Two small gears turn freely, one above the other, on a fixed pin in a servo's gearbox. The pin is held in blind seats in two plastic case parts: the lower seat is 2.1 mm deep, the upper 2.0 mm, and their mouths are 9.3 mm apart. The upper case part is pushed on last, over the standing pin. Seats and gear bores will be reamed to suit the pin, but the pinions are only 1.98 mm across their tooth roots and need at least 0.35 mm of wall. At stall the upper gear pushes sideways with about 50 N, centred 2.3 mm below the upper seat's mouth. The gears are greased once for life. 20,000 pins a year.

The pinion's wall caps its bore at 1.28 mm, so the pin is 1.17 in a 1.2 bore, which leaves 0.39 of wall and 0.03 to run.

Taken as simply supported, it bends with 50 x 2.3 x 7.0 / 9.3 = 87 N mm, or about 550 MPa at 1.17 mm. Soft stainless wire would yield, so the pin is 420 stainless, hardened and then ground. Grinding also gives the gears a smooth, round journal.

It is 13.2 long. The seats are 13.4 from floor to floor, so with its foot on the lower floor it never holds the case parts apart. Both ends taper by 0.1 on the radius over 0.5 mm. The tip then finds the upper seat blind, and either end can go in first.

The part in OpenSCAD (millimetres):

```openscad
// Middle pin.

$fn = 96;

RUN_PLAY = 0.03;
PIN_BORE = 1.2;
PIN_D = PIN_BORE - RUN_PLAY;
PIN_L = 13.2;
// taper at each end: length, and drop on the radius
NOSE_L = 0.5;
NOSE_DROP = 0.1;

// Radius and height along a ground pin with a taper at each end.
function pin_outline(d, length) = [
    [d / 2 - NOSE_DROP, 0],
    [d / 2, NOSE_L],
    [d / 2, length - NOSE_L],
    [d / 2 - NOSE_DROP, length]
];

module pin() {
    rotate_extrude()
        polygon(concat([[0, 0]], pin_outline(PIN_D, PIN_L), [[0, PIN_L]]));
}

pin();
```
